Lacquer dust must stay out of a robot's turret bearing, and grease in it, across a 6 mm gap between a turning gear and the fixed column below. About their common axis, the gear's underside is flat from 98 to 215 mm diameter, but for two M8 through holes 66 and 98 mm from the axis, which screws set in thread locker close from above, and the column's top from 127 to 154 mm, between the bearing's mouth and the pockets of its screws. The gear swings ±60° at up to 60°/s, nothing presses on the seal but its own fit, and 40 are needed a year.

The rubbing speed is low: 73 mm × 1.05 rad/s is under 0.08 m/s. An oiled felt ring bears that, needs no groove and costs little. A moulded lip seal of this size would need machined seats for the same job.

The ring is cut by laser from 8 mm felt and squeezed to the gap of 6 mm, a quarter of its thickness, so it keeps touching as it wears. It is glued under the gear and runs on the column.

The column's flat land sets its width. With 130 mm inside and 146 mm outside, the felt stays 1.5 mm clear of the bearing's mouth and 4 mm clear of the screw pockets, so neither edge can catch as it turns. The gear's inner screw hole reaches 70 mm from the axis, which leaves 3 mm of glued felt unbroken outside it.

The part in OpenSCAD (millimetres):

```openscad
// Turret seal.

$fn = 256;

FELT_SQUEEZE = 0.25;
BULL_BOSS = 6;

bore = 130;
outside = 146;
gap = BULL_BOSS;
eps = 0.01;

// Round stock between two heights.
module rod(d, start, end) {
    translate([0, 0, min(start, end)])
        cylinder(d = d, h = abs(end - start));
}

difference() {
    rod(outside, gap - gap / (1 - FELT_SQUEEZE), gap);
    rod(bore, -gap, gap + eps);
}
```
